A small pump hangs under a drone's plastic tank, which offers nothing to screw into. Design the piece between them. The datum is the tank's level axis, with x forward from the hub and z up.

- The tank is a smooth cylinder of 105 mm radius.
- Two 1.5 mm steel wires pass round tank and piece at x = 24 and x = 74 and are twisted tight.
- The pump hangs on four M4 screws at x = 46 and 88, y = ±34. Its rubber mounts bear on a flat face at z = -108.5.
- The screws come from below. Their nuts, 7 mm across flats, cannot be reached once the piece is on the tank.
- The tank's outlet fitting occupies x up to 5.
- The pump weighs 200 g and vibrates; landings reach 4 g, or 8 N.
- It is often wet.
- 20 a year.

One side must follow a cylinder, the other must be flat, and the wires need curved grooves. At 20 a year I print that in PA12 powder, which needs no supports.

The block is 75.5 x 82 mm. Its top is hollowed to the tank's 105 mm radius, so it cannot rock on the bottle. Only 3.5 mm remains along the middle, and a 34 x 44 mm window there saves material.

The wires run in 2.5 mm grooves, which stop them from wandering. In each groove the wire bears on a tongue 2.5 mm thick, reaching 23° to either side of the bottom, and draws the block upward.

Hexagonal pockets open toward the tank and hold the nuts over a 2.2 mm floor. The nuts go in first; then the tank wall shuts them in, and the pump's screws need no spanner above.

The model, in FreeCAD:

```python
"""Pump cradle. Lies against the tank's belly; z = 0 is the tank's axis."""

import math
import FreeCAD as App
import Part
from FreeCAD import Vector


def sin(degrees):
    return math.sin(math.radians(degrees))


def cos(degrees):
    return math.cos(math.radians(degrees))


def polar(radius, degrees):
    return Vector(0, radius * cos(degrees), radius * sin(degrees))


M4_CLEAR = 4.5
NUT_FLATS = 7
BRACE_SCREW_X = 24
TANK_Z, TANK_R = 202, 105
STRAP_XS = (-BRACE_SCREW_X, BRACE_SCREW_X, 74)
STRAP_WAY = 2.5  # width of the wires' grooves
CRADLE_TONGUE = (2.5, 23)  # what the wire bears on: its thickness, and its degrees to each side
PUMP_FEET = [(x, side * 34) for x in (46, 88) for side in (1, -1)]
CRADLE_Z, CRADLE_H, CRADLE_W, CRADLE_PAST, CRADLE_FLOOR, CRADLE_WINDOW = 93.5, 11, 82, 7, 2.2, (34, 44)


def strap_room():
    """What a wire closes round: the tank and the pump cradle's tongue below it."""
    thick, arc = CRADLE_TONGUE
    bend = 20
    outer = TANK_R + thick
    meets = -(90 - arc - math.degrees(math.acos(TANK_R / outer)))
    turns = meets - math.degrees(math.acos((TANK_R - bend) / (outer - bend)))
    centre = polar(outer - bend, turns)
    right = [
        polar(TANK_R, meets),
        centre + polar(bend, meets),
        centre + polar(bend, (meets + turns) / 2),
        polar(outer, turns),
    ]
    left = [Vector(0, -p.y, p.z) for p in right]
    edges = [
        Part.LineSegment(right[0], right[1]).toShape(),
        Part.Arc(right[1], right[2], right[3]).toShape(),
        Part.Arc(right[3], polar(outer, -90), left[3]).toShape(),
        Part.Arc(left[3], left[2], left[1]).toShape(),
        Part.LineSegment(left[1], left[0]).toShape(),
        Part.Arc(left[0], polar(TANK_R, 90), right[0]).toShape(),
    ]
    return Part.Face(Part.Wire(edges))


rear, front, under = STRAP_XS[1] - CRADLE_PAST + STRAP_WAY, PUMP_FEET[-1][0] + CRADLE_PAST, CRADLE_Z - TANK_Z


def rounded_block(x, length, width, radius):
    """A block as high as the cradle, centred on x, with rounded upright edges."""
    block = Part.makeBox(length, width, CRADLE_H, Vector(x - length / 2, -width / 2, under))
    return block.makeFillet(radius, [e for e in block.Edges if e.BoundBox.ZLength > 1])


cradle = rounded_block((front + rear) / 2, front - rear, CRADLE_W, 3)
cradle = cradle.cut(rounded_block(sum(STRAP_XS[1:]) / 2, *CRADLE_WINDOW, 6))
for x, y in PUMP_FEET:
    cradle = cradle.cut(Part.makeCylinder(M4_CLEAR / 2, CRADLE_H + 2, Vector(x, y, under - 1)))

# the tank
cradle = cradle.cut(Part.makeCylinder(TANK_R, front + 10, Vector(front + 5, 0, 0), Vector(-1, 0, 0)))

# the wires' grooves
room = strap_room().extrude(Vector(front, 0, 0))
for x in STRAP_XS[1:]:
    groove = Part.makeBox(
        STRAP_WAY, CRADLE_W + 2, CRADLE_H + 2, Vector(x - STRAP_WAY / 2, -CRADLE_W / 2 - 1, under - 1)
    )
    cradle = cradle.cut(groove.cut(room))

# pockets for the nuts
nut_r = (NUT_FLATS / 2 + 0.1) / cos(30)
for x, y in PUMP_FEET:
    corners = [Vector(x + nut_r * cos(60 * i), y + nut_r * sin(60 * i), under + CRADLE_FLOOR) for i in range(6)]
    pocket = Part.Face(Part.makePolygon(corners + corners[:1]))
    cradle = cradle.cut(pocket.extrude(Vector(0, 0, CRADLE_H)))

result = cradle
Part.show(result)
```
